We need the foot of an outdoor charging post. A steel hollow section, 120 mm wide and 80 mm deep with 3 mm walls, stands upright on it. All positions are from that tube's axis, seen from the front.

- **Cables:** from a ground duct, an 18.4 mm supply cable rises 26 mm to the left and a 6 mm LAN cable 18 mm to the right. Neither may show.
- **Ground:** four M10 anchors in concrete, drilled on site, so their spacing across the width can be a few millimetres off.
- **Load:** someone leans on the charger with 500 N, 1,291 mm above the ground, from any side.
- **Room:** at most 350 mm wide, and at most 70 mm behind the tube's back.
- **Place:** outdoors in rain, −35 to +55 °C.

We make 20,000 a year. Our deburring trough takes pieces up to 300 mm long.

Leaning gives 500 N × 1.29 m = 645 N m at the ground, and this plate must pass it to four anchors.

It is 185 × 150 × 8 mm, in S235. When the post is pushed forward, the far anchors pull 645 / 0.136 m = 4.7 kN. The ground answers at the plate's edge, 35 mm from the tube: 4.7 kN × 35 / (185 × 8² / 6) = 84 MPa. Sideways, where the slots narrow the section, it is about 90 MPa. Both are well below the 235 MPa yield; a diagonal lean is to be tested.

The anchor slots are 20 × 12 mm, which gives M10 anchors 5 mm of play either way across the width. Their axes lie 21 mm in front of and behind the tube, clear of its weld.

The 90 × 56 mm duct hole stays 9 mm or more inside the tube's walls, so the cables are hidden and the plate is whole under the weld.

It is laser cut, because blanking 1,140 mm of edge in 8 mm steel takes about 3 MN. It is then tumbled, and primed and powder coated with the welded post.

The part in FreeCAD (millimetres):

```python
"""Base plate."""

import FreeCAD as App
import Part
from FreeCAD import Vector


def corners(dx, dy):
    return [(sx * dx, sy * dy) for sy in (-1, 1) for sx in (-1, 1)]


BASE_W, BASE_D, BASE_T = 185, 150, 8
ANCHOR_SLOTS, ANCHOR_SLOT = corners(69, 61), (20, 12)  # for the site's M10 anchors
DUCT_HOLE = (90, 56)


def pad(size, z0, z1, radius):
    """A rectangular pad or pocket of that size from z0 to z1, with rounded corners."""
    w, d = size
    box = Part.makeBox(w, d, z1 - z0, Vector(-w / 2, -d / 2, z0))
    upright = [e for e in box.Edges if abs(e.tangentAt(e.FirstParameter).z) > 0.9]
    return box.makeFillet(radius, upright)


def slot(size, height, at):
    length, width = size
    x, y = at
    r = width / 2
    c = length / 2 - r
    wire = Part.Wire([
        Part.makeLine(Vector(x - c, y - r, 0), Vector(x + c, y - r, 0)),
        Part.Arc(Vector(x + c, y - r, 0), Vector(x + c + r, y, 0),
                 Vector(x + c, y + r, 0)).toShape(),
        Part.makeLine(Vector(x + c, y + r, 0), Vector(x - c, y + r, 0)),
        Part.Arc(Vector(x - c, y + r, 0), Vector(x - c - r, y, 0),
                 Vector(x - c, y - r, 0)).toShape(),
    ])
    return Part.Face(wire).extrude(Vector(0, 0, height))


part = pad((BASE_W, BASE_D), 0, BASE_T, radius=3)
part = part.cut(pad(DUCT_HOLE, 0, BASE_T, radius=20))
for at in ANCHOR_SLOTS:
    part = part.cut(slot(ANCHOR_SLOT, BASE_T, at))

result = part
Part.show(result)
```
